A scanning lidar has to stand above a motor driver inside a mobile robot, and this part carries it. We build 300 a year, one in each.

Datum: the lidar's axis, on top of the steel base plate. The lidar weighs 0.2 kg, is 80 mm across and sits with its underside 91 mm up. It has four M3 threads on a 42 mm square, 8 mm deep. The driver below is 150 mm long and 97 wide, centred 4 mm behind the axis, and 41 mm high with its terminals. The plate has M4 threads 40 mm ahead of and behind the axis, 66 mm to each side. Axle mounts begin 76 mm to each side.

Motor leads run in from both sides to the driver, 30 to 40 mm above the plate, between 25 mm behind the axis and 15 mm ahead. They are connected first, and this part is fitted afterwards from above. Indoor, dry.

A bridge over the driver is the direct answer: a hat bent from one piece of 2 mm DC01 steel, laser-cut and zinc plated. It needs no tool and no weld.

The clear span is 108 mm, which leaves 5.5 mm on each side of the driver. The clear height of 89 mm plus the sheet brings the lidar to 91. The top is 100 mm long, so the 80 mm base rests on it fully. The feet end 74 mm from the middle, 2 mm short of the axle mounts.

The leads decide the legs' shape. A closed hole would mean threading them through, so each leg has a notch 60 mm wide and 60 high that is open at the foot. The shelf then comes straight down over the wired driver. Each foot becomes two pads 20 mm wide, with one screw each.

The foot holes are 5 mm for M4, because four bends lie between them and add up their errors. The lidar's holes are 3.4 mm and are used from below, on the bench.

The model, in FreeCAD:

```python
"""Lidar shelf."""

import FreeCAD as App
import Part
from FreeCAD import Vector

CLEAR = {2.5: 2.7, 3: 3.4, 4: 4.5, 5: 5.5, 6: 6.6}  # clearance hole by thread
WIDE_CLEAR = {4: 5, 6: 7}  # where a bend or a weld lies between the holes
SHELL_Z = 21
BASE_T = 8
BASE_TOP = SHELL_Z + BASE_T
LIDAR_Z = 120
LIDAR_SCREWS = (42, 42)
TRAY_T = 2
SHELF_L, SHELF_SPAN, SHELF_W, SHELF_SCREWS, SHELF_NOTCH = 100, 108, 148, (80, 132), (60, 60)


def bend(sheet, corners, radius):
    """Round the edges along x that pass through the (y, z) corners, on both sides of the sheet."""
    edges = [
        e for e in sheet.Edges
        if e.BoundBox.XLength > 1
        and any(abs(abs(e.CenterOfMass.y) - y) < 0.01 and abs(e.CenterOfMass.z - z) < 0.01 for y, z in corners)
    ]
    return sheet.makeFillet(radius, edges)


def hat(span, height, length, thickness, width):
    """A hat on its two feet: clear span, clear height and length over the feet; the inner radius is one thickness."""
    inner, outer = span / 2, span / 2 + thickness
    top = height + thickness
    half = [(inner, height), (inner, 0), (length / 2, 0), (length / 2, thickness), (outer, thickness), (outer, top)]
    outline = half + [(-y, z) for y, z in half[::-1]]
    points = [Vector(-width / 2, y, z) for y, z in outline]
    section = Part.Face(Part.makePolygon(points + points[:1]))
    sheet = section.extrude(Vector(width, 0, 0))
    sheet = bend(sheet, [(outer, thickness), (inner, height)], thickness)
    return bend(sheet, [(inner, 0), (outer, top)], 2 * thickness)


def holes(spacing, diameter):
    """Four drills through the whole height, on a rectangle about the z axis."""
    return [
        Part.makeCylinder(diameter / 2, LIDAR_Z + 1, Vector(x, y, -1))
        for x in (-spacing[0] / 2, spacing[0] / 2)
        for y in (-spacing[1] / 2, spacing[1] / 2)
    ]


shelf = hat(SHELF_SPAN, LIDAR_Z - TRAY_T - BASE_TOP, SHELF_W, TRAY_T, SHELF_L)

# open to the foot, so that it comes down over the wired motor leads
notch = Part.makeBox(SHELF_NOTCH[0], SHELF_W, 2 * SHELF_NOTCH[1], Vector(-SHELF_NOTCH[0] / 2, -SHELF_W / 2, -SHELF_NOTCH[1]))
notch = notch.makeFillet(6, [e for e in notch.Edges if e.BoundBox.YLength > 1 and abs(e.CenterOfMass.y) < 0.01
                             and e.BoundBox.XLength < 1 and e.BoundBox.ZLength < 1])
shelf = shelf.cut(notch)

shelf = shelf.cut(holes(SHELF_SCREWS, WIDE_CLEAR[4]))
shelf = shelf.cut(holes(LIDAR_SCREWS, CLEAR[3]))

result = shelf
Part.show(result)
```
